This piece closes a vacuum chamber's roof round a rotating shaft and carries the shaft's bearings. Heights count upward from the roof's outer face.

1. Roof: 40 mm thick, 60 H7 bore, four M6 threads on a 105 mm circle, the first at 18°. Seal to it with a stock O-ring, 85.3 × 3.53.
2. Two ball bearings, 20 × 42 × 8, have their lower faces at −36.5 and +4; a seal stack 42 mm across lies between. The lower outer ring needs a stop, and a pressing sleeve must reach its inner ring from below.
3. A retainer seats at +15, with M3 screws at 60°, 180° and 300° and a 3 mm dowel at 0°, all on a 48 mm circle. It brings in 50 N·m.
4. A drive housing with a 54 mm bore seats at +12, with four M5 screws on a 73 mm circle from 0°.
5. Vacuum below, air above. Sixty a year.

A weld between neck and flange would be one more place to leak, so both are turned from one 304 billet.

The neck is 59.96 mm across and 39 long, 1 mm short of the roof's underside. Its 42 mm bore leaves a 9 mm wall and ends at a 2.5 mm lip that stops the lower bearing. The lip's 27 mm hole lets the sleeve through to the inner ring. Bore, 53.92 mm spigot and air face are cut in one chucking, so that shaft and drive line up.

The M5 holes lie inside the O-ring, where a through hole would leak. They are drilled 7.9 mm deep and leave 4.1 of the 12 mm flange. The O-ring's groove is 2.7 mm deep, for about 23% of squeeze; its inner wall, 86.3 mm across, stretches the ring 1% and so holds it during fitting.

At 24 mm radius the dowel takes up to 50/0.024 = 2.1 kN, so its hole is reamed for a press fit.

The part in FreeCAD (millimetres):

```python
"""Flange."""

import math
import FreeCAD as App
import Part
from FreeCAD import Vector

SLIP = 0.04  # comes off a spigot or shaft
SPIGOT_PLAY = 0.08  # comes off a large spigot that carries no bearing
LEAD = 0.5  # lead-in chamfer
DOWEL_D, DOWEL_L, DOWEL_PRESS = 3, 10, 0.02  # ISO 2338: pressed into one piece, a location fit in the other
DOWEL_SEAT = DOWEL_D - DOWEL_PRESS
PITCH = {2.5: 0.45, 3: 0.5, 4: 0.7, 5: 0.8, 6: 1}
CLEAR = {2.5: 2.7, 3: 3.4, 4: 4.5, 5: 5.5, 6: 6.6}
SEAL_BEARING = (20, 42, 8)  # 16004
FLANGE_D, FLANGE_T = 120, 12
NECK_D, NECK_L = 60, 39  # the chamber's 60 H7 pilot
FLANGE_HOLES = (52.5, 4, 18)  # patterns: radius, count, first angle
FACE_RING = (86.3, 3.53)  # AS568-237, stretched 1% on to the groove's inner wall
FACE_GROOVE_W, FACE_GROOVE_DEPTH = 4.7, 2.7
LIP_T, LIP_BORE, RELIEF_D = 2.5, 27, 36  # a pressing sleeve reaches the inner ring through the lip
BOSS_TOP = 15
SEAL_BORE = SEAL_BEARING[1]
RETAINER_T = 4
RETAINER_SCREWS = (24, 3, 60)
RETAINER_DOWEL_AT = (RETAINER_SCREWS[0], 0)  # takes the retainer's torque into the flange
HOUSING_BORE = 54
FOOT_SCREWS, FOOT_THREAD_DEPTH = (36.5, 4, 0), 6.3  # the threads stay blind, as they lie inside the O-ring
SEAT_Z = -NECK_L + LIP_T
FLANGE_PROFILE = [(NECK_D - SLIP, -NECK_L, 1), (NECK_D - SLIP, 0), (FLANGE_D, 0, LEAD), (FLANGE_D, FLANGE_T, 1),
                  (HOUSING_BORE - SPIGOT_PLAY, FLANGE_T), (HOUSING_BORE - SPIGOT_PLAY, BOSS_TOP, LEAD)]
FLANGE_BORE = [(LIP_BORE, -NECK_L, LEAD), (LIP_BORE, SEAT_Z - LEAD), (RELIEF_D, SEAT_Z - LEAD), (RELIEF_D, SEAT_Z), (SEAL_BORE, SEAT_Z), (SEAL_BORE, BOSS_TOP, LEAD)]


def polar(r, angle):
    return r * math.cos(math.radians(angle)), r * math.sin(math.radians(angle))


def pattern(r, count, first):
    return [polar(r, first + 360 * k / count) for k in range(count)]


def chamfered(profile, inside=False):
    """A profile's (diameter, z) points with each chamfer drawn out."""
    to_face = -1 if not inside else 1
    points = [(profile[0][0] + to_face, profile[0][1]), *profile, (profile[-1][0] + to_face, profile[-1][1])]
    out = []
    for before, (d, z, *chamfer_size), after in zip(points, points[1:], points[2:]):
        for d1, z1, *_ in (before, after) if chamfer_size else ():
            share = chamfer_size[0] / math.hypot((d1 - d) / 2, z1 - z)
            out.append((d + (d1 - d) * share, z + (z1 - z) * share))
        if not chamfer_size:
            out.append((d, z))
    return out


def half_section(outside, bore):
    """The half section of a turned piece, for revolve."""
    inner = chamfered(bore, inside=True)
    points = [Vector(d / 2, 0, z) for d, z in chamfered(outside) + inner[::-1]]
    return Part.Face(Part.makePolygon(points + points[:1]))


def drilled(shape, z, places, d, depth):
    for x, y in places:
        shape = shape.cut(Part.makeCylinder(d / 2, depth, Vector(x, y, z), Vector(0, 0, -1)))
    return shape


def tapped_blind(shape, z, places, d, depth):
    shape = drilled(shape, z, places, d, depth)
    return drilled(shape, z, places, d - PITCH[d], depth + 2 * PITCH[d])


def reamed_blind(shape, z, places, d, depth):
    shape = drilled(shape, z, places, d, depth)
    return drilled(shape, z, places, round(d - 0.2, 1), depth + 0.6)


BOSS_THREAD_DEPTH, BOSS_DOWEL_DEPTH = 7, DOWEL_L - RETAINER_T

flange = half_section(FLANGE_PROFILE, FLANGE_BORE).revolve(Vector(0, 0, 0), Vector(0, 0, 1), 360)
groove = Part.makeCylinder(FACE_RING[0] / 2 + FACE_GROOVE_W, FACE_GROOVE_DEPTH)
groove = groove.cut(Part.makeCylinder(FACE_RING[0] / 2, FACE_GROOVE_DEPTH))
flange = flange.cut(groove)
flange = drilled(flange, FLANGE_T, pattern(*FLANGE_HOLES), CLEAR[6], FLANGE_T)
flange = tapped_blind(flange, FLANGE_T, pattern(*FOOT_SCREWS), 5, FOOT_THREAD_DEPTH)
flange = tapped_blind(flange, BOSS_TOP, pattern(*RETAINER_SCREWS), 3, BOSS_THREAD_DEPTH)
flange = reamed_blind(flange, BOSS_TOP, [RETAINER_DOWEL_AT], DOWEL_SEAT, BOSS_DOWEL_DEPTH)

result = flange.removeSplitter()
Part.show(result)
```
